The inner end of a drone's detachable foam wing needs a hard face that gathers spar sleeves, lock and connector in one place. The wing section there is 290 mm long and 38 thick with a flat underside. Measured aft from the leading edge and up from the underside, a 14 mm sleeve passes at 84 and 22.5, a 12 mm sleeve at 214 and 10.5, an M4 lock pin with a 9 mm collar is bolted on at 64 and 21, and a connector body of 29.8 x 10.8 passes at 140 and 16. Between the wing's foam and the matching plate on the body there is 6 mm, of which 0.5 must stay free as over-travel for the lock. The lock holds a wing of about 1.5 kg when the aircraft is tipped on its side. It is used outdoors; 400 a year.

Sleeves, lock and connector must line up with the body every time the wing goes on, so one moulding sets all their positions. Glass-filled nylon, PA6-GF30, holds that better than the foam behind it.

The part is a shallow cup in the shape of the wing section, 5.5 mm deep, which keeps the 0.5 mm of over-travel. Its 2 mm back is glued to the foam. A 1.5 mm rim forms the visible edge, and its faces have draft, 1° outside and 1.2° inside.

The sleeves pass through round sockets of 14.1 and 12.1 mm, with walls about 1.3 thick that give the glue length. Four 1 mm ribs cross the cup beside these features and stiffen the long flat back.

The lock pin's stud passes a 4.2 hole, so its collar and nut clamp the full 2 mm. The 15 N pull is small for that. A 30 x 11 window lets the connector's body through.

The part in FreeCAD (millimetres):

```python
"""Left root rib.

x runs forward from the leading edge, y up from 108 below the wing's flat underside, z from the glued back toward the body.
In the constants' names X, Y and Z are the aircraft's: along the span, forward and up.
"""

import math

import FreeCAD as App
import Part
from FreeCAD import Vector

EDGE = 3.2  # thinnest trailing edge that the beads fill
DRAFT = 1  # degrees, on moulded nylon
SKIN = 2
RIM = 1.5
PLAY = 0.1  # of glued seats and sliding fits
WING_TOP = [(1, 0), (0.9, 0.2), (0.8, 0.39), (0.7, 0.57), (0.6, 0.73), (0.5, 0.86), (0.4, 0.95), (0.3, 1), (0.2, 0.98), (0.1, 0.83), (0.05, 0.68), (0.02, 0.53), (0.005, 0.41)]
WING_CHIN = [(0, 0.3), (0.005, 0.21), (0.02, 0.13), (0.05, 0.07), (0.1, 0.03), (0.2, 0)]
WING_Z = 108
CHORD = 290
THICK = 37
ROOT_X = 138
WING_X = 144
FRONT_SPAR, REAR_SPAR = (-84, 130.5), (-214, 118.5)  # x, y on the part
FRONT_D, REAR_D, SLEEVE_WALL = 12, 10, 1
ROOT_RIBS = (-36, -108, -175, -245)
WIRE_Y = -140
WIRE_Z = 124
LOCK_AT = (-64, 129)
OVERTRAVEL = 0.5
ROOT_PLUG = (30, 11)


def block(x0, x1, y0, y1, z0, z1):
    return Part.makeBox(x1 - x0, y1 - y0, z1 - z0, Vector(x0, y0, z0))


def lean(height):
    return abs(height) * math.tan(math.radians(DRAFT))


def boss(d, x, y, z0, z1):
    """A round boss or core pin that is d across at z1, and thicker at its root."""
    return Part.makeCone(d / 2 + lean(z1 - z0), d / 2, abs(z1 - z0), Vector(x, y, z0), Vector(0, 0, z1 - z0))


def rib(x0, x1, y0, y1, z0, z1):
    """A rib that has these sizes at z1, and is thicker at its root."""
    ends = []
    for z, more in ((z0, 0.7 * lean(z1 - z0)), (z1, 0)):
        corners = [
            Vector(x0 - more, y0 - more, z),
            Vector(x1 + more, y0 - more, z),
            Vector(x1 + more, y1 + more, z),
            Vector(x0 - more, y1 + more, z),
        ]
        ends.append(Part.makePolygon(corners + corners[:1]))
    return Part.makeLoft(ends, True, True)


def foil_curve(points, table):
    """A spline through a section's points; sections of one table share their parameters."""
    parameters = [0.0]
    for a, b in zip(table, table[1:]):
        parameters.append(parameters[-1] + math.hypot(b[0] - a[0], 0.15 * (b[1] - a[1])))
    curve = Part.BSplineCurve()
    curve.interpolate(Points=points, Parameters=parameters)
    return curve.toShape()


def inward(points, inset):
    """An anticlockwise outline's points, moved in."""
    out = []
    for k, p in enumerate(points):
        way = Vector()
        if k:
            way += (p - points[k - 1]).normalize()
        if k + 1 < len(points):
            way += (points[k + 1] - p).normalize()
        out.append(p + Vector(-way.y, way.x, 0).normalize() * inset)
    return out


def wing_foil(inset=0, short=0):
    """A wing section on the XY plane, its nose toward +x; short takes so much off the trailing edge."""
    top = [Vector(-CHORD * s, WING_Z + THICK * h + EDGE * s, 0) for s, h in WING_TOP]
    top[0] = top[0] + (top[1] - top[0]) * (short / (top[1].x - top[0].x))
    chin = [Vector(-CHORD * s, WING_Z + THICK * h, 0) for s, h in WING_CHIN]
    *points, corner = inward([Vector(-CHORD + short, WING_Z, 0), *chin[::-1], *top[::-1]], inset)[::-1]
    points[0], points[-1] = Vector(corner.x, points[0].y, 0), Vector(points[-1].x, corner.y, 0)
    return Part.Wire([
        foil_curve(points, WING_TOP + WING_CHIN),
        Part.LineSegment(points[-1], corner).toShape(),
        Part.LineSegment(corner, points[0]).toShape(),
    ])


def drafted(z0, z1, inset0, inset1, short=0):
    """A wall's face from z0 to z1, between two insets of one aerofoil."""
    ends = [wing_foil(i, short + i).translated(Vector(0, 0, z)) for z, i in ((z0, inset0), (z1, inset1))]
    return Part.makeLoft(ends, True, True)


def plug_window(plug, x, y):
    wide, high = plug
    return block(x - wide / 2, x + wide / 2, y - high / 2, y + high / 2, -1, SKIN + 1)


def root_cup(high, boss_high):
    """A wing section as a cup, with sockets for the sleeves and a window for the connector."""
    sleeves = [(at, d + 2 * SLEEVE_WALL + PLAY) for at, d in ((FRONT_SPAR, FRONT_D), (REAR_SPAR, REAR_D))]
    ribs = [rib(y - 0.5, y + 0.5, WING_Z - 5, WING_Z + THICK + 5, 1, boss_high - 1) for y in ROOT_RIBS]
    cup = drafted(0, high, lean(high), 0)
    room = drafted(SKIN, high + 1, RIM + lean(high), RIM, short=6)
    room = room.cut(ribs + [boss(d + 2.6, *at, 1, boss_high) for at, d in sleeves])
    cup = cup.cut(room)
    return cup.cut([plug_window(ROOT_PLUG, WIRE_Y, WIRE_Z), *(boss(d, *at, boss_high + 0.01, -0.01) for at, d in sleeves)])


def make_left_root_rib():
    high = WING_X - ROOT_X - OVERTRAVEL
    root_rib = root_cup(high, high - 0.3)
    return root_rib.cut(Part.makeCylinder(2.1, 3 * SKIN, Vector(*LOCK_AT, -1.5 * SKIN)))


result = make_left_root_rib()
Part.show(result)
```
